- Two iron posts stand side by side on a sewing machine's bed, 1 mm apart, with shafts turning in open pockets at their rear. One cover in front and one behind close gap and pockets, so that leather and thread cannot catch.
- The right post is shifted up to 0.75 mm either way along x to set the hook, with the covers in place.
- Datum: x from the left post's upper screws, heights from the bed's face, millimetres.
- M4 threads, alike front and rear. Left post: (0, 139.5), (0, 105.5), (-8, 32.5). Right post: (21.5, 105.5), (22, 14.5). Screw heads are 8 across.
- In front only: pins of 8 at (-14, 16.5) and 4 at (22.5, 27.5), and an oil felt of 10 at (17.5, 60).
- At the rear only: the pockets, x -15 to 0 in the left post and 11 to 26 in the right, both at heights 41 to 100.
- Flat faces: x -20 to 37, at the foot -28 to 53. Base plates end at height 7; the needle plate starts at 156.
- 4,000 a year.

The cover is fixed to the left post and lets the right one slide behind it. Three round 4.5 mm holes hold it on the left. On the right are two slots, 4.5 mm wide and 6 mm long, which allow the 0.75 mm each way; the 8 mm screw heads still cover them at either end.

The other openings over the right post follow the same shift. The 4 mm pin has a 6 mm hole, for 1 mm each way as in the slots. A 5.5 mm hole would give just 0.75 mm each way and leave nothing for paint, cutting or the cover's own play, so the pin could stop the post short. The oil slot is 8.2 x 4.2 mm, so the 10 mm felt stays behind all of it wherever the post is set.

Both posts have the same threads front and rear, so one outline with the same screw holes serves on both sides. Only the front cover has the oil slot, though: at the rear it would open 8.2 x 4.2 mm into the right post's pocket, where thread could reach the turning shaft. The 2,000 rear covers a year are therefore cut without that slot. Their two pin holes lie over solid iron and stay.

It reaches from 8 mm, just over the base plates, to 156 mm, where the needle plate starts.

I cut it by laser from 2 mm DC01 sheet, tumble it so that no burr catches the leather, and paint it.

The model, in CadQuery:

```python
"""Post cover. x is the brief's x plus 101; z is the height over the bed's face."""

import cadquery as cq

CLEAR = {1.6: 1.8, 2: 2.4, 3: 3.4, 4: 4.5, 5: 5.5, 6: 6.6, 8: 9}
POST_COVER = 2
COVER_SHIFT = 0.75
POST_COVER_SCREWS = [(101, 139.5), (101, 105.5), (93, 32.5), (122.5, 105.5), (123, 14.5)]
FEED_POST_DOWEL, HOOK_POST_DOWEL, OIL_SLOT = (87, 16.5), (123.5, 27.5), (118.5, 60)
FEED_POST_TOP = 156

# x, z, corner radius
points = [(71, 8, 1.5), (145, 8, 1.5), (145, 14, 2), (132.5, 32, 8), (127, 130, 8), (115, FEED_POST_TOP, 2), (89, FEED_POST_TOP, 3), (80, 139, 6), (80, 36, 8), (70, 13, 3)]

cover = cq.Workplane("XZ").polyline([p[:2] for p in points]).close().extrude(-POST_COVER)
for x, z, radius in points:
    cover = cover.edges(cq.selectors.NearestToPointSelector((x, POST_COVER / 2, z))).fillet(radius)

cover = (
    cover
    .pushPoints(POST_COVER_SCREWS[:3]).circle(CLEAR[4] / 2).cutBlind(-POST_COVER)
    .pushPoints(POST_COVER_SCREWS[3:]).slot2D(2 * COVER_SHIFT + CLEAR[4], CLEAR[4]).cutBlind(-POST_COVER)
    .pushPoints([FEED_POST_DOWEL]).circle(8.5 / 2).cutBlind(-POST_COVER)
    .pushPoints([HOOK_POST_DOWEL]).circle((2 * COVER_SHIFT + CLEAR[4]) / 2).cutBlind(-POST_COVER)  # as wide as the screws' slots are long
)
rear_cover = cover  # has no oil slot, as that would open into the right post's pocket
cover = cover.pushPoints([OIL_SLOT]).slot2D(4 + 4.2, 4.2).cutBlind(-POST_COVER)  # the front cover

result = cover
```
